- It ties two side frames of a cutting machine together, one at each end, and keeps their rails from swaying.
- Ends: steel flanges, 140 x 520 x 12 mm, with 2420 mm between their inner faces. They are centred 410 mm above the floor.
- Each flange is held by four M10 screws at 90 mm across and 470 mm high. Their 16 mm heads lie on the inner side and need room for a key.
- Room: a water tank's wall stands 60 mm behind the member's middle plane. An earth bar on that wall has its underside 604 mm above the floor.
- The tank's earth strap ends on this part with an M6 screw, near the right end.
- Load: the carriage's drive can push sideways with 4.6 kN, so 2.3 kN at each rail, 865 mm up. Assume that one member takes it all.
- Spray and garnet.
- 120 pieces yearly.

Sway puts an end moment of 2.3 kN x 0.865 m = 2.0 kN·m into the member. The tank leaves little depth from front to back, but there is height. I choose S235 box tube, 100 mm wide, 380 mm high and 6 mm thick, 2420 mm long, welded to its flanges and painted. This isn't a stock size, so the tube is made of two channels, 380 mm high with 50 mm legs, pressed from 6 mm sheet and welded together along the middle of top and bottom. Their bends need 8 mm inside, not the 3 mm drawn, which takes about 5% off the I below.

Upright, the tube has I of about 92 x 10⁶ mm⁴, 8.5 times what it would have lying flat. The stress is 2.0 kN·m / 483,000 mm³ = 4 N/mm², and its bending lets the rails sway about 0.04 mm.

The 100 mm width leaves 10 mm to the tank. The 380 mm height ends 4 mm under the earth bar, and leaves 37 mm between the tube and the screw heads for a key.

The flanges close both ends, so the tube needs a 14 mm vent. In the top wall it would let spray and garnet in, and nothing would let the water out. It is therefore in the bottom wall, 190 mm from the right end, where it also drains the tube. An M6 thread in the top wall, 25 mm from the right end, takes the earth strap. The strap ends on only one of the machine's two members; on the other, an M6 screw must close this hole, or spray gets in there.

The part in build123d (millimetres):

```python
"""Cross member, from its middle, which lies 410 mm above the floor; x runs to the right, y to the back, z up."""

from build123d import *

X, Y, Z = Vector(1, 0, 0), Vector(0, 1, 0), Vector(0, 0, 1)
SIDE_X = 1282
POST_W = 100
CROSS_W = 100
CROSS_H = 380
CROSS_T = 6
FLANGE_T = 12
POST_PAD_T = 10
CROSS_L = 2 * (SIDE_X - POST_W / 2 - POST_PAD_T - FLANGE_T)


def boss(d, length, spots, along, mode=Mode.ADD):
    with Locations(*[Plane(spot, z_dir=along) for spot in spots]):
        Cylinder(d / 2, length, align=(Align.CENTER, Align.CENTER, Align.MIN), mode=mode)


def drill(d, depth, spots, along):
    boss(d, depth, spots, along, Mode.SUBTRACT)


def outline(points):
    """A polygon of (u, v) or (u, v, corner radius)."""
    area = sum(a[0] * b[1] - b[0] * a[1] for a, b in zip(points, [*points[1:], points[0]]))
    with BuildSketch() as sketch:
        Polygon(*[p[:2] for p in (points if area > 0 else points[::-1])], align=None)
        for radius in sorted({p[2] for p in points if len(p) > 2 and p[2]}):
            corners = [Vector(p[:2]) for p in points if len(p) > 2 and p[2] == radius]
            fillet([v for v in sketch.vertices() if any((Vector(v) - c).length < 1e-4 for c in corners)], radius)
    return sketch.sketch


def prism(section, along, start, end, mode=Mode.ADD):
    """Extrudes a sketch or a polygon: (y, z) along X, (x, z) along Y, (x, y) along Z."""
    plane = Plane.YZ if along == X else Plane.XZ if along == Y else Plane.XY
    section = outline(section) if isinstance(section, list) else section
    extrude(Pos(along * start) * (plane * section), end - start, dir=along, mode=mode)


def rectangle(w, h, radius=0, u=0, v=0):
    return [(u + a * w / 2, v + b * h / 2, radius) for a, b in ((-1, -1), (1, -1), (1, 1), (-1, 1))]


def box_tube(w, h, wall, along, start, end):
    prism(rectangle(w, h, 1.5 * wall), along, start, end)
    prism(rectangle(w - 2 * wall, h - 2 * wall, 0.5 * wall), along, start, end, Mode.SUBTRACT)


CROSS_VENT = (CROSS_L / 2 - 190, -25, -CROSS_H / 2)  # in the bottom wall, where it also drains the tube
CROSS_EARTH = (CROSS_L / 2 - 25, -25, CROSS_H / 2)  # M6 for the tank's earth bond

with BuildPart() as part:
    box_tube(CROSS_W, CROSS_H, CROSS_T, X, -CROSS_L / 2, CROSS_L / 2)
    drill(14, CROSS_T, [CROSS_VENT], Z)
    drill(6, CROSS_T, [CROSS_EARTH], -Z)

result = part.part
```
